Each level of a wafer-baking tower is a module that slides out toward the robot for service. This part carries the module. The datum is the wafer's axis, x away from the robot.

- Side walls stand 250 mm apart, with grooves 4 mm deep and 4.2 high from x = -127 to 160.
- In front of the lowest level 225 mm is free, up to the robot's lowered head. The levels above follow every 90 mm and slide out over it.
- Screws, all M4 from below: three plate posts on a 190 mm circle at 60, 180 and 300°; an oven ring on a 235 mm circle at 130 and 310°; a lifting cylinder at x = 144, 12 mm either side.
- Cables and hoses run upright in two ways of 41 x 64 mm, centred on x = 138.5, 87 mm either side.
- The load is 4 kg, at up to 110 °C.
- 180 a year.

A flat plate that runs in the grooves is the simplest drawer: 4 mm 6061, laser-cut, countersunk and anodised. It has 0.2 mm of play in height.

The lowest module must leave the grooves within 225 mm, but the shelf is 287 mm long. So only the front part, up to x = 80, is wide enough to engage, 257.6 mm across. Drawn 212 mm, it is free, but its last 75 mm still lie under the next module. So that one comes out first; then the lowest can be lifted one level and taken out over the robot. Tongues along the full length would still be caught when it met the robot.

At the back the shelf narrows to a tail 110 mm wide, which carries the cylinder and leaves both upright ways open.

The screws' heads lie flush underneath. Under 40 N in the middle, a strip 207 mm wide over a 250 mm span sags 40 x 250³ / (48 x 69,000 x 1,104) = 0.17 mm, so the plate stays practically level.

The model, in build123d:

```python
"""Thermal shelf. Its short tongues leave the grooves before it meets the robot's head. Leads, tubes and exhaust air run down beside its tail."""

import math
from collections import namedtuple
from build123d import *

def grid(dx, dy, about=(0, 0)):
    """The corners of a rectangle dx by dy; two points if one of the sizes is 0."""
    return sorted({(about[0] + i * dx / 2, about[1] + j * dy / 2) for i in (-1, 1) for j in (-1, 1)})


def polar(radius, angle, about=(0, 0)):
    return about[0] + radius * math.cos(math.radians(angle)), about[1] + radius * math.sin(math.radians(angle))


def circle_of(count, diameter, start=0, about=(0, 0)):
    return [polar(diameter / 2, start + 360 * k / count, about) for k in range(count)]


CLEAR = {2.5: 2.9, 3: 3.4, 4: 4.5, 5: 5.5, 6: 6.6, 8: 9}
SUNK_HEAD = {3: (6.72, 2), 4: (8.96, 2.5), 5: (11.2, 3), 6: (13.44, 4)}  # across, key
Guided = namedtuple("Guided", "bore stroke thick wide long gap plate rod rod_pitch screw holes")
PIN_CYLINDER = Guided(12, 20, 26, 58, 46, 1, 6, 8, 41, 4, grid(0, 24))
SHELF_T = 4
SHELF_X = (-127, 160)
TOWER_INSIDE = 250
SHELF_GROOVE = 4
SHELF_TONGUE_END = 80
TOWER_WAYS = grid(0, 174, (138.5, 0))
TOWER_WAY = (41, 64)
PLATE_POSTS = circle_of(3, 190, 60)
OVEN_D = 244
OVEN_BORE = 226
OVEN_SCREWS = circle_of(2, (OVEN_D + OVEN_BORE) / 2, 130)
PIN_CYLINDER_X = 144


def across(axis, span):
    """The sketch plane of a feature that spans along axis; its coordinates are the other two, in x, y, z order."""
    return Plane.XZ.offset(-max(span)) if axis == "Y" else (Plane.YZ if axis == "X" else Plane.XY).offset(min(span))


def rounded_outline(plane, corners):
    """A closed sketch through corners (u, v) or (u, v, radius)."""
    with BuildSketch(plane) as outline:
        Polygon(*[corner[:2] for corner in corners], align=None)
        for u, v, radius in (corner for corner in corners if len(corner) == 3):
            fillet(outline.vertices().sort_by_distance((u, v, 0))[0], radius)
    return outline.sketch


def prism(corners, span, axis="Z", mode=Mode.ADD):
    plane = across(axis, span)
    extrude(rounded_outline(plane, corners), abs(span[1] - span[0]), dir=plane.z_dir, mode=mode)


def sunk_holes(d, face, back, at):
    """Holes for countersunk screws whose heads lie in the plane z = face."""
    with Locations(*[Pos(x, y, face) * Rot(0 if face > back else 180, 0, 0) for x, y in at]):
        CounterSinkHole(CLEAR[d] / 2, SUNK_HEAD[d][0] / 2, abs(face - back), 90)


def seen_from(place, points):
    """Plan points of a module at place, in the coordinates that place is given in."""
    return [tuple((place * Pos(x, y)).position)[:2] for x, y in points]


def pin_cylinder_screws():
    return seen_from(Pos(PIN_CYLINDER_X, 0), PIN_CYLINDER.holes)


(front, back), tongue, side, tail = SHELF_X, TOWER_INSIDE / 2 + SHELF_GROOVE - 0.2, TOWER_INSIDE / 2 - 5, TOWER_WAYS[1][1] - TOWER_WAY[1] / 2
flank = [(front, tongue, 3), (SHELF_TONGUE_END, tongue, 3), (SHELF_TONGUE_END + 10, side, 8), (back - 50, side, 3), (back - 50, tail, 8), (back, tail, 3)]
with BuildPart() as part:
    prism([(x, -y, r) for x, y, r in flank] + flank[::-1], (0, SHELF_T))
    sunk_holes(4, 0, SHELF_T, PLATE_POSTS + OVEN_SCREWS + pin_cylinder_screws())

result = part.part
```
